The shaft of a servo motor carries everything that turns, at 4,000 rpm and up to 9 N m. Stations are from the mounting face, positive into the motor.

- Pulley: 14 k6 from -32 to -4, M5 centre thread to DIN 332 D; belt pull 500 N at -18.
- Seal lip for 15 mm, between -2.7 and 4.3.
- Bearing, bore 17, from 8.5 to 20.5, held both ways. It goes on from the front.
- Rotor core, bore 20, from 47 to 163, with a 3.9 wide tab reaching in to 8.7 from the axis. A 4 mm ring flanks it at each end.
- Bearing, bore 12, from 184.2 to 194.2.
- 7 mm spacer, then a 6 mm resolver rotor: bore 10, tab 1.95 wide in to 4.2 from the axis.
- M8x1 nut, 6.8 high.

The core and all that follows go on from the rear. 1,200 a year.

Parts arrive from both ends, so the diameters rise to one collar of 24, between 30 and 43, and fall again behind it. The shaft is turned from C45 bar, which can be hardened under the seal lip, and the seats are ground between centres.

In front the steps are 14.01, 15, 17.01 and a 22 shoulder that backs the bearing; a circlip groove of 16.2 holds its other side. The belt bends the shaft hardest where the 15 ends, at 6: 500 × 24 / 331 = 36 MPa, which C45 bears even tripled for the notch.

Behind the collar come 20.03 for the core, a 16.5 shoulder, 12.01 for the bearing and 9.97 for the resolver. Core and bearings are pressed on; the resolver slides. The 9.97 step begins 0.5 inside the bearing, so the spacer presses on its ring.

Keyways 4 and 2 wide are open to the rear. If the press fit slipped, 9 N m would load the core's tab with only about 960 N over 116 mm.

The part in build123d (millimetres):

```python
"""Shaft."""

import math
from build123d import *

LEAD_IN = 0.5
EDGE_BREAK = 0.3
DRILL_POINT = 0.18  # of the diameter, at 140 degrees
SEAL_D = 15
FRONT_BEARING = (17, 40, 12)
FRONT_BEARING_AT = 8.5
FRONT_BEARING_END = FRONT_BEARING_AT + FRONT_BEARING[2]
SHAFT_CLIP_GROOVE_D = 16.2
SHAFT_CLIP_GROOVE_W = 1.1
SHEET_T, SHEETS = 0.5, 232
STACK_L = SHEET_T * SHEETS
STACK_AT = 47
STACK_END = STACK_AT + STACK_L
CORE_BORE = 20
KEY_W = 4
KEY_DEPTH = 1.5
BALANCE_T = 4
END_D, END_L, END_CHAMFER = 14.01, 28, 0.6
END_SHOULDER_AT = -4
TIP_AT = END_SHOULDER_AT - END_L
CENTRE_D, CENTRE_PITCH, CENTRE_L, CENTRE_DRILL_L = 5, 0.8, 12.5, 17  # DIN 332 D M5
CENTRE_MOUTH_D, CENTRE_BORE_D, CENTRE_BORE_L = 8.1, 5.3, 4
JOURNAL_AT = 6
BEARING_FIT, CORE_FIT, RESOLVER_PLAY = 0.01, 0.03, 0.03  # on the shaft's diameters
FRONT_SHOULDER_D, SHAFT_COLLAR_D, SHAFT_COLLAR_AT = 22, 24, 30
CORE_SEAT_AT, CORE_SEAT_END = STACK_AT - BALANCE_T, STACK_END + BALANCE_T + 1
REAR_SHOULDER_D = 16.5
REAR_BEARING = (12, 32, 10)  # 6201, floating
TAIL_ALLOWANCE = 0.2  # bearing play and the warm case take the shaft's tail forward, so it is drawn this far behind its running place
REAR_BEARING_AT = 184 + TAIL_ALLOWANCE
REAR_BEARING_END = REAR_BEARING_AT + REAR_BEARING[2]
TAIL_D, TAIL_KEY_W, TAIL_KEY_DEPTH = 10, 2, 0.9
NUT_D = 8
NUT_RELIEF_D = 6.4
NUT_RELIEF_W = 1.6
SHAFT_END = 215.5
RESOLVER_AT = 201
RESOLVER_L = 6
RESOLVER_END = RESOLVER_AT + RESOLVER_L
DOWN = (Align.CENTER, Align.CENTER, Align.MAX)


def half_section(*outlines):
    """The face between (diameter, z) points, to be revolved about z."""
    with BuildSketch(Plane.XZ) as section:
        Polygon(*[(d / 2, z) for outline in outlines for d, z in outline], align=None)
    return section.sketch


def groove(mouth_d, floor_d, z, width):
    return half_section([(mouth_d, z), (floor_d, z), (floor_d, z + width), (mouth_d, z + width)])


def blind_hole(diameter, depth, thread=None):
    """A drilled hole from z = 0 down, with the drill's point; thread: (diameter, depth) of a tap in it."""
    mouth = [(thread[0], 0), (thread[0], -thread[1]), (diameter, -thread[1])] if thread else [(diameter, 0)]
    with BuildPart(mode=Mode.PRIVATE) as hole:
        revolve(half_section([(0, 0), *mouth, (diameter, -depth), (0, -depth - DRILL_POINT * diameter)]), Axis.Z)
    return hole.part


TAIL_AT = REAR_BEARING_END - LEAD_IN
THREAD_AT = RESOLVER_END - NUT_RELIEF_W
KEYWAY_AT, TAIL_KEYWAY_AT = STACK_AT - KEY_W / 2, RESOLVER_AT - TAIL_KEY_W / 2
TAIL_CENTRE_D = 4.25  # centre hole for turning and grinding


def step_up(low, high, z):
    """A shoulder that faces the front, with its lead-in."""
    return [(low, z), (high - 2 * EDGE_BREAK, z), (high, z + EDGE_BREAK)]


def step_down(high, low, z):
    return [(high, z - EDGE_BREAK), (high - 2 * EDGE_BREAK, z), (low, z)]


FRONT_JOURNAL, CORE_SEAT, REAR_JOURNAL, TAIL = FRONT_BEARING[0] + BEARING_FIT, CORE_BORE + CORE_FIT, REAR_BEARING[0] + BEARING_FIT, TAIL_D - RESOLVER_PLAY
SHAFT_FRONT = [(END_D - 2 * END_CHAMFER, TIP_AT), (END_D, TIP_AT + END_CHAMFER), *step_up(END_D, SEAL_D, END_SHOULDER_AT), *step_up(SEAL_D, FRONT_JOURNAL, JOURNAL_AT),
               *step_up(FRONT_JOURNAL, FRONT_SHOULDER_D, FRONT_BEARING_END), *step_up(FRONT_SHOULDER_D, SHAFT_COLLAR_D, SHAFT_COLLAR_AT)]
SHAFT_REAR = [*step_down(SHAFT_COLLAR_D, CORE_SEAT, CORE_SEAT_AT), *step_down(CORE_SEAT, REAR_SHOULDER_D, CORE_SEAT_END), *step_down(REAR_SHOULDER_D, REAR_JOURNAL, REAR_BEARING_AT),
              *step_down(REAR_JOURNAL, TAIL, TAIL_AT), *step_down(TAIL, NUT_D, THREAD_AT), (NUT_D, SHAFT_END - END_CHAMFER), (NUT_D - 2 * END_CHAMFER, SHAFT_END)]
SHAFT_GROOVE_AT = FRONT_BEARING_AT - SHAFT_CLIP_GROOVE_W
KEYWAYS = [(KEY_W, CORE_BORE / 2 - KEY_DEPTH, KEYWAY_AT, CORE_SEAT_END), (TAIL_KEY_W, TAIL_D / 2 - TAIL_KEY_DEPTH, TAIL_KEYWAY_AT, THREAD_AT)]  # width, floor, from, open end
CENTRE_CONE = math.tan(math.radians(60)) / 2  # depth for each mm of a centre's diameter

with BuildPart() as shaft:
    revolve(half_section([(0, TIP_AT)], SHAFT_FRONT, SHAFT_REAR, [(TAIL_CENTRE_D, SHAFT_END), (0, SHAFT_END - TAIL_CENTRE_D * CENTRE_CONE)]), Axis.Z)
    revolve(groove(FRONT_JOURNAL, SHAFT_CLIP_GROOVE_D, SHAFT_GROOVE_AT, SHAFT_CLIP_GROOVE_W), Axis.Z, mode=Mode.SUBTRACT)
    revolve(groove(NUT_D, NUT_RELIEF_D, THREAD_AT, NUT_RELIEF_W), Axis.Z, mode=Mode.SUBTRACT)
    with Locations(Plane((0, 0, TIP_AT), z_dir=(0, 0, -1))):
        add(blind_hole(CENTRE_D - CENTRE_PITCH, CENTRE_DRILL_L, (CENTRE_D, CENTRE_L)), mode=Mode.SUBTRACT)
        add(blind_hole(CENTRE_BORE_D, CENTRE_BORE_L), mode=Mode.SUBTRACT)
        Cone(0, CENTRE_MOUTH_D / 2, CENTRE_MOUTH_D * CENTRE_CONE, align=DOWN, mode=Mode.SUBTRACT)
    for width, floor, start, end in KEYWAYS:
        with BuildSketch(Plane((0, floor, 0), x_dir=(0, 0, 1), z_dir=(0, 1, 0))):
            with Locations(((start + end + width / 2) / 2, 0)):
                SlotOverall(end + width / 2 - start, width)
        extrude(amount=width, mode=Mode.SUBTRACT)

result = shaft.part
```
